Close the bottom of a small control cabinet that hangs beside a filling machine and gets splashed.

The cabinet's back and sides are one folded sheet, 2 mm stainless 304, 450 mm wide and 292 deep, with 4 mm outside radius at the two rear corners. This part is welded under it. Take the middle of the rear edge as zero, x to the side and y toward the door.

Through the bottom come two M16 cable glands, for the scale's signal and an air switch, and a mains inlet for a 22 mm hole. The signal cables rise along the column, on the negative x side. Inside, a terminal strip reaches y = 71, and the taller modules above it reach y = 137. Wires need a free way up in front of them, and mains should keep well away from the scale's signal. The mains lead passes only the strip, then turns below the modules to the main switch in the side wall at positive x. One per cabinet, 25 a year.

A flat sheet is enough here, because the folded shell gives the stiffness. I use the shell's own material, 2 mm stainless 304, so both melt alike in the weld. It is laser-cut with all its holes and pickled after welding.

The outline is 450 x 292 mm, with 4 mm radii at the rear corners to follow the shell's bends.

Both gland holes, 16.3 mm, go near the column side at x = -180 and -140. At y = 200 they lie 63 mm in front of the tallest module, so the cables rise freely. The 40 mm between them leaves room for a spanner. The mains inlet, 22.3 mm, goes at x = 130, which is 270 mm from the nearer signal gland. At y = 110 it clears the terminal strip by 28 mm. It needn't stand in front of the modules, as its lead turns off to the main switch below them.

The part in FreeCAD (millimetres):

```python
"""Cabinet floor."""

import FreeCAD as App
import Part
from FreeCAD import Vector

CAB_W = 450
CAB_D = 300
CAB_T = 2
DOOR_GAP = 4
SHELL_D = CAB_D - 2 * CAB_T - DOOR_GAP
DEVICE_HOLE = 22.3
FLOOR_GLANDS = [(-180, 200), (-140, 200)]
GLAND_HOLE = 16.3
INLET_AT = (130, 110)


def bore(shape, d, z0, z1, at):
    holes = [Part.makeCylinder(d / 2, z1 - z0, Vector(x, y, z0)) for x, y in at]
    return shape.cut(holes)


def cabinet_plate():
    plate = Part.makeBox(CAB_W, SHELL_D, CAB_T, Vector(-CAB_W / 2, 0, 0))
    corners = [
        e for e in plate.Edges
        if abs(e.Length - CAB_T) < 1e-6 and abs(e.CenterOfMass.y) < 1e-6
    ]
    return plate.makeFillet(2 * CAB_T, corners)


floor = cabinet_plate()
floor = bore(floor, GLAND_HOLE, 0, CAB_T, FLOOR_GLANDS)
floor = bore(floor, DEVICE_HOLE, 0, CAB_T, [INLET_AT])

result = floor
Part.show(result)
```
